- What it does: covers the top of a hood over two roller drives on the machine's far side, against touch and falling objects.
- Datum: the hood's top front corner, on the inner face; u backwards, v up.
- Ground to cover: from (−230, −230) up to the corner at 45°, then level to (80, 0).
- Length: 685 mm, from the machine's side plate to the outside of the hood's end plate.
- End plate: 2 mm steel. The panel lies on its edge and is welded to it.
- At the side plate, a steel tab 60 mm wide is welded under the level part, centred at u = 40. It carries this panel.
- Neighbouring panels end 3 mm from both long edges. Each has an 8 mm hole 22 mm from this panel's edge and 375 mm from the side plate, and this panel has one opposite.
- Load: its own weight and a leaning hand. 8 a year.

The slope and the level part are one sheet with a single 45° bend. Two sheets would need a weld along the most visible edge, while the bend costs one stroke of the press brake and stiffens the panel along its whole 685 mm.

It is 2 mm DC01, laser-cut and bent, then painted. The sloping leg is 325 mm long and the level one 80 mm, and a flange along the lower edge adds 18 mm, which makes 423 × 685 × 2 mm of steel, or 4.5 kg. The end plate and two tabs can hold that easily.

Both bends have an inside radius of 4 mm, twice the sheet's thickness, so the steel does not crack. The end plate's corner can be rounded to match. The upper long edge is left plain, because the next panel stops 3 mm short and nothing overlaps. There is also an 8 mm hole 22 mm from each long edge.

With a plain lower edge, the sloping leg would be too limp for a leaning hand. Even if the bend stood rigid, 100 N on the free lower corner by the side plate would push in a strip 325 mm wide by 100 × 325³ / (3 × 210,000 × 217) = 25 mm, and open the seam. So the lower edge has a flange bent inwards, 20 mm deep over the sheet. It stops 1 mm short of the end plate, and a notch there takes away its bend, so the sheet still lies flat on that plate's edge.

The corner by the side plate needs a second tab. The tab's designer is asked for another one 60 mm wide, welded under the slope from 10 to 70 mm above the lower edge, which clears the flange. The side plate's designer is asked for a hole for its M8 screw at u = −188, v = −216. With the edge held at both ends, the flange and a 30 mm strip of sheet have a second moment of area of 3,200 mm⁴, and the same push in the middle moves them 100 × 683³ / (48 × 210,000 × 3,200) = 1 mm.

CAD program (CadQuery, mm):

```python
"""Hood crown, in the machine's coordinates: x backwards, y outwards from the foil's centre line, z up from the floor.

The brief's datum corner lies at x = 2825, z = 2180, and the side plate's outer face at y = 685.
"""

import math
import cadquery as cq


def spoke(radius, angle, centre=(0, 0)):
    return centre[0] + radius * math.cos(math.radians(angle)), centre[1] + radius * math.sin(math.radians(angle))


def slope_of(line):
    return math.degrees(math.atan2(line[1][1] - line[0][1], line[1][0] - line[0][0]))


GUARD_T = 2
INSIDE, PLATE_T = 655, 30  # inner faces of the side plates, each way from the foil's centre line
OUTSIDE = INSIDE + PLATE_T
STAND_CREST = 2180
HOOD, HOOD_FAR = [(2260, 900), (2260, 1615, 4), (2825, STAND_CREST, 4), (3140, STAND_CREST, 4), (3190, 2090, 4), (3190, 900)], 1370
HOOD_SEAMS, HOOD_HOLE_Y = [(2595, 1950), (2905, STAND_CREST)], 1060
EDGE_FLANGE = 20  # stiffens the lower edge; its depth over the sheet


def seam_hole(seam, side):
    lean = slope_of(HOOD[seam + 1:seam + 3])
    x, z = spoke(22 * side, lean, HOOD_SEAMS[seam])
    along, normal = spoke(1, lean), spoke(1, lean + 90)
    plane = cq.Plane((x, HOOD_HOLE_Y, z), (along[0], 0, along[1]), (normal[0], 0, normal[1]))
    return cq.Workplane(plane).circle(4).extrude(5 * GUARD_T, both=True)


low, high = HOOD_SEAMS
bend_x, bend_z, bend_r = HOOD[2]
lean = slope_of(HOOD[1:3])
outer_x, outer_z = bend_x - GUARD_T * math.tan(math.radians(lean / 2)), bend_z + GUARD_T
middle = (OUTSIDE + HOOD_FAR) / 2
heel, edge = spoke(GUARD_T, lean, low), spoke(GUARD_T, lean + 90, low)  # the flange's bend, inside and outside
toe = spoke(EDGE_FLANGE, lean - 90, edge)
along = spoke(1, lean)
end_plane = cq.Plane((low[0], HOOD_FAR, low[1]), (along[0], 0, along[1]), (0, -1, 0))
notch = cq.Workplane(end_plane).rect(2 * (bend_r + 2 * GUARD_T), 2 * EDGE_FLANGE).extrude(GUARD_T + 1)  # clears the end plate by 1 mm

result = (
    cq.Workplane("XZ", origin=(0, OUTSIDE, 0))
    .polyline([
        heel,
        (bend_x, bend_z),
        high,
        (high[0], high[1] + GUARD_T),
        (outer_x, outer_z),
        edge,
        toe,
        spoke(GUARD_T, lean, toe),
    ])
    .close()
    .extrude(-(HOOD_FAR - OUTSIDE))
    .edges(cq.selectors.NearestToPointSelector((bend_x, middle, bend_z)))
    .fillet(bend_r)
    .edges(cq.selectors.NearestToPointSelector((outer_x, middle, outer_z)))
    .fillet(bend_r + GUARD_T)
    .edges(cq.selectors.NearestToPointSelector((heel[0], middle, heel[1])))
    .fillet(bend_r)
    .edges(cq.selectors.NearestToPointSelector((edge[0], middle, edge[1])))
    .fillet(bend_r + GUARD_T)
    .cut(notch)
    .cut(seam_hole(0, 1))
    .cut(seam_hole(1, -1))
)
```
